Support the outer bearing of a lifter crank in the side wall of a robot's nylon body. The bearing is a bush with a seat 5.03 mm in diameter and 3.5 mm long; its shoulder lies on the wall's face, which is the datum plane, with the crank's axis as centre. The wall can be recessed up to 5.3 mm deep and 9.5 mm to either side; the recess's roof is 5 mm above the axis, and it is open below. Only from below can a screwdriver reach it. The crank pushes with up to 140 N, mostly upward when lifting and downward when the lifter is driven back. Four are needed a year, and the whole lifter drops in as one assembly.

A bush pressed straight into nylon would creep loose, so it gets a small block of aluminium 6061-T6. The block is laser cut from 4.76 mm plate, and its 5 mm seat is drilled and reamed for a 0.03 mm press fit.

Access from below settles the fixing: two 2.4 mm holes run edgewise through the block for 2.2 mm screws up into the body. They sit in mid-thickness, with 1.18 mm of metal on each side, so a much thinner plate wouldn't hold them.

The holes are 6 mm either side of the axis. That leaves 2.3 mm between hole and seat, and makes the block 16.6 mm long. It is 10 mm high, so its top edge meets the recess's roof. Lifting forces then go straight into the body; the screws work only when the lifter is driven down, at about 70 N each.

CAD program (CadQuery, mm):

```python
"""Bush plate. Two screws pass through it edgewise, up into the lifter slot's wall."""

import cadquery as cq

SIDES = (-1, 1)
LEAD_IN = 0.4
BUSH_PLATE_T = 4.76
BUSH_PLATE_W = 16.6
BUSH_PLATE_H = 10
BUSH_SCREW_Y = 6
BUSH_HOLE_D = 2.4
BUSH_SEAT_D = 5


plate = (
    cq.Workplane("XY")
    .rect(BUSH_PLATE_W, BUSH_PLATE_H)
    .extrude(BUSH_PLATE_T)
    .edges("|Z")
    .fillet(LEAD_IN)
    .faces(">Z")
    .workplane(origin=(0, 0, BUSH_PLATE_T))
    .hole(BUSH_SEAT_D)
)

screw_holes = (
    cq.Workplane("XZ", origin=(0, 0, BUSH_PLATE_T / 2))
    .pushPoints([(s * BUSH_SCREW_Y, 0) for s in SIDES])
    .circle(BUSH_HOLE_D / 2)
    .extrude(BUSH_PLATE_H, both=True)
)

result = plate.cut(screw_holes)
```
